- Upper half of the left bearing of a small tilting camera on a toy quadcopter.
- Datum: the tilt axis at the middle of the bearing's width; x to the rear, y to the right, z up.
- Camera: a 4 mm trunnion enters from +y and ends 0.9 mm past the middle. It turns through 90° by hand.
- A 4 × 1 rubber ring bears on the inner face, y 2.1, squeezed to 0.8 mm.
- Lower half: a flat-topped arm, 4.2 mm wide, its top at z 0. It has a 1.2 mm hole, 1.4 deep, at x 3.6. A 1.4 mm thread-forming screw comes up at x 5.8 and ends at z 3; its last 1.1 mm is a tapered point.
- Load: half of a 10 N push on the camera, so 5 N upward.
- Outdoors in dry weather; 200,000 a year.

The trunnion has to be laid in from above, so the bearing splits through its axis and this piece closes it. It is injection moulded in ABS, parted at its flat face, and the mould's core forms the half bore.

The bore is 4.2 mm, which leaves 0.1 mm all round. It stops 1.1 mm past the middle, so 1 mm of end wall covers the trunnion's end. A half disc of 4 mm radius runs back as a bar, 3.4 mm high, to x 7.7. A single screw would let the cap turn, so a 1.1 mm peg enters the lower half.

An upward push tips the cap about its rear end. The screw then takes 5 × 7.7 / 1.9 = 20 N, on the 1.9 mm of full thread below its point. That is about 20 / (π × 1.1 × 1.9) = 3 MPa of shear, which is low for ABS. Two shallow grooves run round the rim.

CAD program (CadQuery, mm):

```python
"""Left fork cap."""

from math import radians, tan
import cadquery as cq

CAMERA_X = -49
DRAFT = 1
S_PILOT = 1.1
FORK_IN, FORK_OUT, FORK_R, FORK_SCREW_X = 10.5, 14.7, 4, -43.2
FORK_PEG_X = 3.6
TRUNNION_D = 4


def pin(x, y, d, z0, z1, lead=0.3):
    """A boss with a lead-in at its end."""
    up, r = (1 if z1 > z0 else -1), d / 2 - abs(z1 - z0) * tan(radians(0.6))
    return (
        cq.Workplane("XZ", origin=(x, y, 0))
        .polyline([(0, z0), (d / 2, z0), (r, z1 - up * lead), (r - lead, z1), (0, z1)])
        .close()
        .revolve(360, (0, 0, 0), (0, 1, 0))
    )


def fork_half():
    """The upper half of a camera bearing with its arm, about the trunnion's axis."""
    half, back = (FORK_OUT - FORK_IN) / 2, 7.7
    side = cq.Workplane("XZ").circle(FORK_R).extrude(5, both=True)
    for y in (-0.7, 0.7):
        groove = (
            cq.Workplane("XZ", origin=(0, y + 0.25, 0))
            .circle(1.5 * FORK_R)
            .circle(FORK_R - 0.3)
            .extrude(0.5)
        )
        side = side.cut(groove)
    arm = cq.Workplane("XY").box(back + 1, 10, FORK_R - 0.6, centered=(False, True, False))
    envelope = (
        cq.Workplane("XY")
        .center((back - FORK_R - 1) / 2, 0)
        .rect(back + FORK_R + 1, 2 * half)
        .extrude(FORK_R + 1, taper=DRAFT)
    )
    return side.union(arm).intersect(envelope)


def trunnion_seat(side, y=0):
    return (
        cq.Workplane("XZ", origin=(0, y - side * 3, 0))
        .circle((TRUNNION_D + 0.2) / 2)
        .extrude(-side * 4.1)
    )


side = -1

screw_hole = (
    cq.Workplane("XY", origin=(FORK_SCREW_X - CAMERA_X, 0, -1))
    .circle(S_PILOT / 2)
    .extrude(6)
)

result = (
    fork_half()
    .cut(trunnion_seat(side))
    .union(pin(FORK_PEG_X, 0, 1.1, 0, -1.2, 0.2))
    .cut(screw_hole)
)
```
